Wanted: the skin of a control console for a stand-on tractor. The steering head stands on it and the driver stands behind it. Datum: the head's vertical spindle and the console's top; y runs toward the driver.

- Head bearing: 70 mm barrel through the top, 136 mm flange on it, six M5 on a 110 mm circle.
- The driver may lean on the head with 300 N, 150 mm behind the spindle.
- Rear face at y = 120, with its instruments centred 108 mm below the top: key switch (22.3 mm hole with notch) at x = 190, display 72 x 40 mm at x = -140, with two M4 88 mm apart beside it, charging socket of 30 mm at x = -232, with two M4 44 mm apart above and below it.
- At least 40 cm² of air outlet there, too narrow for a finger.
- The deck below slopes up 12° to the rear; at y = -154 it lies 108 mm below the top.
- The hood's rear leans forward 11°. Its opening for the console ends 164 mm below the top, at y = 96; the console closes it down to there.
- Width up to 700 mm. Separate panels close the ends.
- 60 a year.

Front, top, rear and lower lip follow one another, so a single laser-cut blank can be bent round all of them. It is 3.04 mm S235, powder coated after the end panels are welded in.

The driver's lean puts 300 x 0.15 = 45 N m on the head's flange. The most loaded of the six screws then pulls with 45 x 0.055 / 0.0091 = 270 N, and the 136 mm flange spreads this over the top.

The skin is 564 mm wide, enough for the socket at x = -232. The top edge that faces the driver has a 50 mm outside radius, because he may be thrown against it. This keeps the top flat to y = 70, and the head's flange, which reaches y = 68, rests on it all round. A 60 mm rounding would begin at y = 60 and leave the flange's rear edge up to 0.5 mm off the sheet, on the side that the lean presses down. The end panels fit inside the skin, so their designer is asked to bring their radius at this edge from 57 to 47 mm. The front slopes down to just above the deck.

Eight slots of 8 x 70 mm between display and key switch give 44 cm² of outlet. All cut-outs are made flat, before bending. The blank is too large for the drum, so its edges are broken 0.3 mm by brushing.

CAD program (FreeCAD, mm):

```python
"""Console. The head's spindle stands at y = 295, and the console's top lies at z = 1020."""

import math
import FreeCAD as App
import Part
from FreeCAD import Vector

SKIN = 1.9
SHEET = 3.04
WALL = 4.76
PLATE = 7.94
BEND = {SKIN: 2, SHEET: 3.2, WALL: 6, PLATE: 10}  # inside bend radius of each gauge
EDGE_BREAK, HAND_D = 0.3, 90  # large blanks that a hand meets are brushed on both faces after cutting; the smallest hole that a hand passes
CLEAR = {3: 3.4, 4: 4.5, 5: 5.5, 6: 6.6, 8: 9, 10: 11, 12: 13.5}  # clearance holes
BUTTON_HOLE = 22.3  # IEC 60947-5-1 panel hole
DOWN = Vector(0, 0, -1)
AFT = Vector(0, 1, 0)
SIDES = (-1, 1)


def sin(degrees):
    return math.sin(math.radians(degrees))


def cos(degrees):
    return math.cos(math.radians(degrees))


def tan(degrees):
    return math.tan(math.radians(degrees))


def polar(radius, angles, x=0):
    return [(x + radius * cos(a), radius * sin(a)) for a in angles]


def both(*angles):
    return [s * a for a in angles for s in SIDES]


BACK_Y = 428
DECK_Z, SLOPE, DECK_T = 882, 12, 4  # the deck's height at y = 0, its slope and its sheet
BACK_LEAN = 11
WAIST_Z = 666


def on_deck(s, above=0):
    """y and z of the place s up the deck's slope."""
    return s * cos(SLOPE) - above * sin(SLOPE), DECK_Z + s * sin(SLOPE) + above * cos(SLOPE)


def back_y(z):
    return BACK_Y - max(z - WAIST_Z, 0) * tan(BACK_LEAN)


LOUVRES = 8
LOUVRE_W = 8
LOUVRE_H = 70
LOUVRE_PITCH = 18
CONSOLE_HALF, CONSOLE_Z, CONSOLE_R = 282, 1020, 50  # with this radius the top is flat to 2 behind the head's flange
CONSOLE_Y, CONSOLE_LOW = (144, 192, 415), 858  # foot and top of its front, its rear; its lower edge
CONSOLE_LIFT = WALL - DECK_T
DASH_Z, KEY_X, DISPLAY_X, SOCKET_X = 912, 190, -140, -232  # on the console's rear
DISPLAY_W, DISPLAY_H, DISPLAY_SCREWS, SOCKET_D, SOCKET_SCREWS = 72, 40, 88, 30, 44
HEAD_Y = 295
BARREL_D = 70
FLANGE_SCREWS = polar(55, range(30, 360, 60))


def outline(*corners):
    """The face within corners (y, z) or (y, z, radius)."""
    points, ends, edges = [Vector(0, c[0], c[1]) for c in corners], [], []
    for k, (corner, p) in enumerate(zip(corners, points)):
        radius = corner[2] if len(corner) > 2 else 0
        a = (points[k - 1] - p).normalize()
        b = (points[(k + 1) % len(points)] - p).normalize()
        half = a.getAngle(b) / 2
        reach = radius / math.tan(half)
        middle = p + (a + b).normalize() * (radius / math.sin(half) - radius) if radius else None
        ends.append((p + a * reach, middle, p + b * reach))
    for (start, middle, end), following in zip(ends, ends[1:] + ends[:1]):
        if middle is not None:
            edges.append(Part.Arc(start, middle, end).toShape())
        if (following[0] - end).Length > 1e-6:
            edges.append(Part.makeLine(end, following[0]))
    return Part.Face(Part.Wire(edges))


def behind(corners, t):
    """The corners of the line that runs t to the left of the given one."""
    points = [Vector(0, c[0], c[1]) for c in corners]
    left = [Vector(1, 0, 0).cross(b - a).normalize() for a, b in zip(points, points[1:])]
    shifted = [p + (m + n) * (t / (1 + m.dot(n))) for p, m, n in zip(points, left[:1] + left, left + left[-1:])]
    return [(p.y, p.z) for p in shifted]


def folded(t, *corners):
    """Section of a bent sheet that lies left of the corners (y, z) or (y, z, inside radius)."""
    near, far = [c[:2] for c in corners], behind(corners, t)
    for k in range(1, len(corners) - 1):
        a, b, c = [Vector(0, p[0], p[1]) for p in corners[k - 1:k + 2]]
        radius = corners[k][2] if len(corners[k]) > 2 else BEND[t]
        left = (b - a).cross(c - b).x > 0
        near[k], far[k] = (*near[k], radius + t * left), (*far[k], radius + t * (not left))
    return outline(*near, *far[::-1])


def holes(d, spots, way, depth):
    return [Part.makeCylinder(d / 2, depth, Vector(*spot), way) for spot in spots]


def break_edges(sheet, t, size):
    """Chamfers both faces of a sheet along its outline and openings; round holes for screws and fittings stay as cut."""
    ends = [Vector(0, *CONSOLE[0][:2]), Vector(0, *CONSOLE[-1][:2])]

    def across(edge):
        return isinstance(edge.Curve, (Part.Line, Part.LineSegment)) and abs(edge.Length - t) < 0.01

    def small(edge):
        return edge.isClosed() and edge.Length < math.pi * HAND_D

    def bend_line(edge):
        return (edge.BoundBox.XLength > 2 * CONSOLE_HALF - 0.01
                and all((edge.CenterOfMass - end).Length > t + 0.01 for end in ends))

    return sheet.makeChamfer(size, [e for e in sheet.Edges if not (across(e) or small(e) or bend_line(e))])


def louvres(t):
    """Air slots, too narrow for a finger."""
    slots = []
    r, h = LOUVRE_W / 2, LOUVRE_H / 2 - LOUVRE_W / 2
    for k in range(LOUVRES):
        middle = Vector(LOUVRE_PITCH * (k - (LOUVRES - 1) / 2), CONSOLE_Y[2], DASH_Z)
        a, b = middle + Vector(-r, 0, -h), middle + Vector(r, 0, -h)
        c, d = middle + Vector(r, 0, h), middle + Vector(-r, 0, h)
        slot = Part.Wire([
            Part.Arc(a, middle + Vector(0, 0, -h - r), b).toShape(),
            Part.makeLine(b, c),
            Part.Arc(c, middle + Vector(0, 0, h + r), d).toShape(),
            Part.makeLine(d, a),
        ])
        slots.append(Part.Face(slot).extrude(AFT * -t))
    return slots


def key_hole(t):
    r, half, top = BUTTON_HOLE / 2, 3.2 / 2, 13
    rise = math.sqrt(r ** 2 - half ** 2)
    middle = Vector(KEY_X, CONSOLE_Y[2], DASH_Z)
    a, b = middle + Vector(-half, 0, rise), middle + Vector(half, 0, rise)
    c, d = middle + Vector(half, 0, top), middle + Vector(-half, 0, top)
    wire = Part.Wire([
        Part.Arc(a, middle + Vector(0, 0, -r), b).toShape(),
        Part.makeLine(b, c),
        Part.makeLine(c, d),
        Part.makeLine(d, a),
    ])
    return Part.Face(wire).extrude(AFT * -t)


def display_hole(t):
    w, h = DISPLAY_W + 1, DISPLAY_H + 1
    box = Part.makeBox(w, t, h, Vector(DISPLAY_X - w / 2, CONSOLE_Y[2] - t, DASH_Z - h / 2))
    return box.makeFillet(2, [e for e in box.Edges if abs(e.BoundBox.YLength - t) < 0.01])


CONSOLE = [(back_y(CONSOLE_LOW) + 1, CONSOLE_LOW), (CONSOLE_Y[2], CONSOLE_LOW), (CONSOLE_Y[2], CONSOLE_Z, CONSOLE_R - SHEET), (CONSOLE_Y[1], CONSOLE_Z),
           on_deck(CONSOLE_Y[0], CONSOLE_LIFT + 2)]
DASH_SCREWS = [(DISPLAY_X + x, 0) for x in both(DISPLAY_SCREWS / 2)] + [(SOCKET_X, z) for z in both(SOCKET_SCREWS / 2)]


def make_console():
    section = folded(SHEET, *CONSOLE).translated(Vector(-CONSOLE_HALF, 0, 0))
    console = section.extrude(Vector(2 * CONSOLE_HALF, 0, 0))
    cuts = holes(BARREL_D + 0.5, [(0, HEAD_Y, CONSOLE_Z)], DOWN, SHEET)
    cuts += holes(CLEAR[5], [(x, HEAD_Y + y, CONSOLE_Z) for x, y in FLANGE_SCREWS], DOWN, SHEET)
    cuts += [key_hole(SHEET), display_hole(SHEET)]
    cuts += holes(SOCKET_D + 0.5, [(SOCKET_X, CONSOLE_Y[2], DASH_Z)], -AFT, SHEET)
    cuts += holes(CLEAR[4], [(x, CONSOLE_Y[2], DASH_Z + z) for x, z in DASH_SCREWS], -AFT, SHEET)
    cuts += louvres(SHEET)
    console = console.cut(cuts).removeSplitter().Solids[0]
    return break_edges(console, SHEET, EDGE_BREAK)


result = make_console()
Part.show(result)
```
